Toothed belts in a robot's forearm run on pulleys whose teeth are open at both sides. Something has to stop each belt from walking off. One such part goes on each of three pulleys.

- The teeth are 72 mm across their tips. The belt's back runs at 75 mm diameter.
- Beside the teeth the pulley has a hub of 50.04 mm, 3 mm long or more, knurled 0.3 mm over its size.
- On one pulley, the next one turns at another speed 4 mm from the teeth's side face.
- The belt only brushes sideways, at up to 3,000 rpm. Its edge must not be cut.
- The part must stay put for the pulley's life, in a dry, closed room.
- 4,500 a year.

A flat ring is enough, since the belt only leans on it. I cut it by laser from 1.5 mm DC01. On the tightest pulley that leaves 2.5 mm to its neighbour.

The outside is 77 mm, so the ring stands 1 mm above the belt's back and the belt cannot climb over it.

The bore is 50 mm. Pressed over the knurl and up against the teeth, the ring holds without screws or a flanged edge, and the teeth's side face keeps it square. Tumbling takes the burr off the edges that the belt touches, and zinc plating keeps rust off them.

The model, in FreeCAD:

```python
"""Motor rim."""

import FreeCAD as App
import Part
from FreeCAD import Vector

PULLEY_D = 72
RIM_T = 1.5
MOTOR_HUB_D = 50


def tube(bore, d, z0, z1):
    outer = Part.makeCylinder(d / 2, z1 - z0, Vector(0, 0, z0))
    return outer.cut(Part.makeCylinder(bore / 2, z1 - z0, Vector(0, 0, z0)))


def make_motor_rim():
    return tube(MOTOR_HUB_D, PULLEY_D + 5, 0, RIM_T)


result = make_motor_rim()
Part.show(result)
```
